This toothed arc lets a carriage swing ±25° about a needle's entry point, and it must also give the carriage its end stops and a home signal; two per robot, 60 a year, under splashes and disinfectant. From that centre and the carriage's face, a 17-tooth, module 0.6 pinion runs at radius 87 mm and may load the teeth with 6 N m about the centre, a 3 mm stop pin rides at radius 64.5 mm, 6° from the pinion, and a proximity switch flush with the face, which sees metal at 1 mm, rides at radius 78 mm, 6° from the pinion: on the stop pin's side on one axis, with home at mid-swing, and on the other side on the second, with home 12° from mid-swing toward the stop pin's side. A hardened guide track lies on the arc's far face with two 4 mm dowel holes 29° apart and two M4 clearance holes 16° apart, all at radius 72 mm, each pair centred 2.5° from mid-swing on the stop pin's side; wheel studs leave radius 62.1 to 82.9 mm free, and the wheels turn 4.8 mm above the face.

The pinion's distance sets the rack: 273 teeth on the full circle, a pitch radius of 81.9 mm. It has 48 teeth over 63°, enough for the pinion in the whole swing. At 6 N m the teeth carry 73 N.

Carriage and wheels leave 4.8 mm, so the rack is 4 mm thick with 0.5 mm below and 0.3 mm above. It is milled from 303 and then hobbed; the separate track does the hard running.

- A recess in the inner edge ends 27° to either side of the stop pin. With the pin's own width, the carriage stops at 25.7°.
- A groove 1.5 mm deep runs from one end to 6° past mid-swing on the stop pin's side, where the switch stands at home on both axes (0 + 6 and 12 − 6). The switch sees metal at 0.5 mm, or a floor at 2 mm and nothing beyond the end, so it always tells on which side of home the carriage stands.
- Pressed dowels place the track, and M4 threads take the screws.

CAD program (CadQuery, mm):

```python
"""Arc."""

import math
import cadquery as cq

LEAD_IN = 0.3
TIGHT = 0.02
SIDES = (-1, 1)
DEDENDUM = 1.2
BACKLASH = 0.04
ARC_MODULE = 0.6
ARC_TEETH = 273
ARC_FIRST = 110
ARC_SPAN = 48
ARC_IN = 63
ARC_Z = (0.5, 4.5)
RACK_ENDS = [180 - 360 * (ARC_FIRST + k - 0.5) / ARC_TEETH for k in (ARC_SPAN, 0)]
ARC_HOLE_R = 72
ARC_DOWELS = (-12, 17)
ARC_SCREWS = (-5.5, 10.5)
STOP_PIN_R = 64.5
STOP_PIN_AT = 6
HOME_R = 78
FLAG_AT = 6
FLAG_SIZE = (4.5, 1.5)
YAW_RANGE = (-25, 25)


def polar(r, angle):
    """A point at radius r, the angle counted clockwise from -x, which is the middle of the swing."""
    return -r * math.cos(math.radians(angle)), r * math.sin(math.radians(angle))


def turned(r, angle):
    """A point at radius r, the angle counted counterclockwise from +x."""
    return r * math.cos(math.radians(angle)), r * math.sin(math.radians(angle))


def sector(radii, middle, half, corner, height):
    inner, outer = radii
    return (
        cq.Workplane("XY", origin=(0, 0, ARC_Z[0]))
        .moveTo(*polar(inner, middle - half))
        .threePointArc(polar(inner, middle), polar(inner, middle + half))
        .lineTo(*polar(outer, middle + half))
        .threePointArc(polar(outer, middle), polar(outer, middle - half))
        .close()
        .extrude(height)
        .edges("|Z")
        .fillet(corner)
    )


def flanks(module, teeth, k):
    """Involute tooth k, 20 degree pressure angle: root, pitch and tip point of each flank."""
    pitch = module * teeth / 2
    base = pitch * math.cos(math.radians(20))
    roll = lambda r: math.tan(math.acos(base / r)) - math.acos(base / r)
    half = lambda r: math.degrees((math.pi * module / 2 - BACKLASH) / (2 * pitch) + roll(pitch) - roll(r))
    radii = (pitch - DEDENDUM * module, pitch, pitch + module)
    return [[turned(r, 360 * k / teeth + s * half(r)) for r in radii[::-s]] for s in SIDES]


def toothed(module, teeth, first, count):
    """The outline of a sector of count teeth that ends in the middle of a gap."""
    root = module * (teeth / 2 - DEDENDUM)
    a, b = (360 * (first + k - 0.5) / teeth for k in (0, count))
    outline = cq.Workplane("XY", origin=(0, 0, ARC_Z[0])).moveTo(*turned(root, a))
    for k in range(count):
        rise, fall = flanks(module, teeth, first + k)
        outline = (
            outline.lineTo(*rise[0])
            .threePointArc(*rise[1:])
            .lineTo(*fall[0])
            .threePointArc(*fall[1:])
        )
    return (
        outline.lineTo(*turned(root, b))
        .lineTo(*turned(ARC_IN, b))
        .threePointArc(turned(ARC_IN, (a + b) / 2), turned(ARC_IN, a))
        .close()
    )


stop = (YAW_RANGE[1] - YAW_RANGE[0]) / 2 + 2  # the ends of this notch meet the carriage's pin just past the range
(wide, deep), start = FLAG_SIZE, RACK_ENDS[0] - 4
thick = ARC_Z[1] - ARC_Z[0]
dowel = 4 - TIGHT

result = (
    toothed(ARC_MODULE, ARC_TEETH, ARC_FIRST, ARC_SPAN)
    .extrude(thick)
    .cut(sector((ARC_IN - 5, STOP_PIN_R + 2.2), STOP_PIN_AT, stop, 2.2, thick))
    .cut(sector((HOME_R - wide / 2, HOME_R + wide / 2), (start + FLAG_AT) / 2, (FLAG_AT - start) / 2, 2.2, deep))
    .faces(">Z")
    .workplane(origin=(0, 0, 0))
    .pushPoints([polar(ARC_HOLE_R, a) for a in ARC_SCREWS])
    .hole(4)
    .faces(">Z")
    .workplane(origin=(0, 0, 0))
    .pushPoints([polar(ARC_HOLE_R, a) for a in ARC_DOWELS])
    .cskHole(dowel, dowel + 2 * LEAD_IN, 90)  # an H7 seat with its lead-in
)
```
